One shaft turns both belts that space the grippers of a robot tool. Taking the tool's centre line as zero, a gearbox with a 20 mm keyed hollow output holds it from -262 to -172 mm. Two keyed belt pulleys, each 25 mm wide with a 15 mm bore, stand side by side from 93 to 143 mm, and a ball bearing 15 mm in bore and 13 mm wide follows directly. The shaft carries 8 N m, with belt pulls of 200 N on the first pulley and up to 600 N on the second. Forty a year are needed, for use near coolant.

The gearbox wants 20 mm and the pulleys 15 mm, so I start from ground, hardened 20 mm bar and turn down only the far end. The long middle keeps its ground surface and full stiffness.

The step at 93 mm is also the stop for the first pulley. Pulleys and bearing then sit against each other, and a circlip just outside the bearing keeps the whole row on. The shaft ends 4 mm beyond, 422 mm long in all.

One 40 mm keyseat reaches into both pulleys, so they can't turn against each other. Another of the same length sits in the middle of the gearbox's bore.

With the pulleys so close to the bearing, the gearbox end takes only about 63 N. The largest moment is 17 N m, at the first pulley. On the 15 mm section, weakened by its keyseat, that gives about 70 MPa.

The model, in build123d:

```python
"""Drive shaft."""

import math
from build123d import *

KEYS = {12: (4, 4, 2.5), 14: (5, 5, 3), 15: (5, 5, 3), 20: (6, 6, 3.5), 22: (6, 6, 3.5), 30: (8, 5, 3), 35: (10, 8, 5)}  # DIN 6885 by shaft: width, height, depth in the shaft
CIRCLIPS = {12: (11.5, 1, 16, 19), 15: (14.3, 1, 20, 22.6), 30: (28.6, 1.5, 36, 40.5), 50: (47, 2, 58, 64.5)}  # DIN 471 by shaft: groove, thickness, outside, room for its lugs when spread
BEARINGS = {6001: (12, 28, 8), 6010: (50, 80, 16), 6302: (15, 42, 13), 6801: (12, 21, 5), 6808: (40, 52, 7), 6902: (15, 28, 7), 6906: (30, 47, 9)}
LEAD_IN = 0.5
HERE, CUT = Location(), Mode.SUBTRACT
X, Y, Z = Vector(1, 0, 0), Vector(0, 1, 0), Vector(0, 0, 1)


def axis(origin, z, x=None):
    """A place at origin whose Z points along z."""
    return Plane(origin, x_dir=x or (Y if abs(z.X) > 0.5 else X), z_dir=z).location


def outline(points, radius=0):
    """A face through (x, y) or (x, y, corner radius); a negative radius is a chamfer."""
    spots, ends = [Vector(p[0], p[1]) for p in points], []
    for k, here in enumerate(spots):
        r = points[k][2] if len(points[k]) > 2 else radius
        back, on = (spots[k - 1] - here).normalized(), (spots[(k + 1) % len(spots)] - here).normalized()
        half = math.radians(back.get_angle(on)) / 2
        leg = r / math.tan(half) if r > 0 else -r
        crown = here + (back + on).normalized() * (r / math.sin(half) - r) if r > 0 else None
        ends.append((here + back * leg, crown, here + on * leg))
    edges = []
    for (a, crown, b), (following, _, _) in zip(ends, ends[1:] + ends[:1]):
        if (a - b).length > 1e-6:
            edges.append(Edge.make_three_point_arc(a, crown, b) if crown is not None else Edge.make_line(a, b))
        if (following - b).length > 1e-6:
            edges.append(Edge.make_line(b, following))
    return Face(Wire(edges))


def broken(profile, edge):
    """A turned profile with a chamfer on each square outside corner."""
    pairs = list(zip(profile, profile[1:] + profile[:1]))
    sense = sum(a[0] * b[1] - b[0] * a[1] for a, b in pairs)
    out = []
    for (a, b), (_, c) in zip(pairs[-1:] + pairs, pairs):
        u, v = Vector(b[0] - a[0], b[1] - a[1]), Vector(c[0] - b[0], c[1] - b[1])
        square = u.cross(v).Z * sense > 0 and abs(u.dot(v)) < 1e-6 and min(u.length, v.length) >= 1.9 * edge
        out.append((*b, -edge) if len(b) == 2 and b[0] > 0 and square and min(u.length, v.length) > 0.9 else b)
    return out


def repeat(solid, at, mode=Mode.ADD):
    with Locations(*(at or [HERE])):
        add(solid, mode=mode)


def turned(profile, *at, edge=LEAD_IN, mode=Mode.ADD):
    """(radius, z) revolved about Z."""
    repeat(Solid.revolve(Plane.XZ * outline(broken(profile, edge)), 360, Axis.Z), at, mode)


def prism(shape, z0, z1, *at, radius=0, round_top=0, mode=Mode.ADD):
    """A list of corners or a sketch, extruded from z0 to z1."""
    solid = Solid.extrude(Pos(0, 0, z0) * (outline(shape, radius) if isinstance(shape, list) else shape), Z * (z1 - z0))
    repeat(solid.fillet(round_top, solid.edges().group_by(Axis.Z)[-1]) if round_top else solid, at, mode)


def rectangle(x0, x1, y0, y1):
    return [(x0, y0), (x1, y0), (x1, y1), (x0, y1)]


def block(x0, x1, y0, y1, z0, z1, *at, **more):
    prism(rectangle(x0, x1, y0, y1), z0, z1, *at, **more)


def tube(d, bore, z0, z1, *at, edge=0, mode=Mode.ADD):
    turned(rectangle(bore / 2, d / 2, z0, z1), *at, edge=edge, mode=mode)


def steps(*lengths, bore=0):
    """The profile of a shaft from its steps (diameter, from, to)."""
    outer = [p for d, z0, z1 in lengths for p in ((d / 2, z0), (d / 2, z1))]
    return [(bore / 2, lengths[0][1]), *outer, (bore / 2, lengths[-1][2])]


def key_place(d, z):
    """The floor of a keyseat on +X of a shaft along Z."""
    return axis((d / 2 - KEYS[d][2], 0, z), X, Z)


def key_form(d, length, *at, mode=Mode.ADD):
    width, height, _ = KEYS[d]
    block(-length / 2, length / 2, -width / 2, width / 2, 0, height, *at, radius=width / 2, mode=mode)


def clip_groove(d, z, side):
    """For a circlip that bears on the face at z from that side."""
    groove, thick, *_ = CIRCLIPS[d]
    tube(d + 2, groove, *sorted((z, z + side * (thick + 0.1))), mode=CUT)


BEAM_HALF = 160
PULLEY_WIDTH = 25
PULLEY_Y = 93
PULLEY_BACK = PULLEY_Y + 2 * PULLEY_WIDTH
GEARBOX_PLATE = 12
GEARBOX_KEY = -BEAM_HALF - GEARBOX_PLATE - 45

end = PULLEY_BACK + BEARINGS[6302][2]
with BuildPart() as shaft:
    turned(steps((20, GEARBOX_KEY - 45, PULLEY_Y), (15, PULLEY_Y, end + 4)))
    clip_groove(15, end, 1)
    key_form(15, 40, key_place(15, PULLEY_Y + PULLEY_WIDTH), mode=CUT)
    key_form(20, 40, key_place(20, GEARBOX_KEY), mode=CUT)

result = shaft.part
```
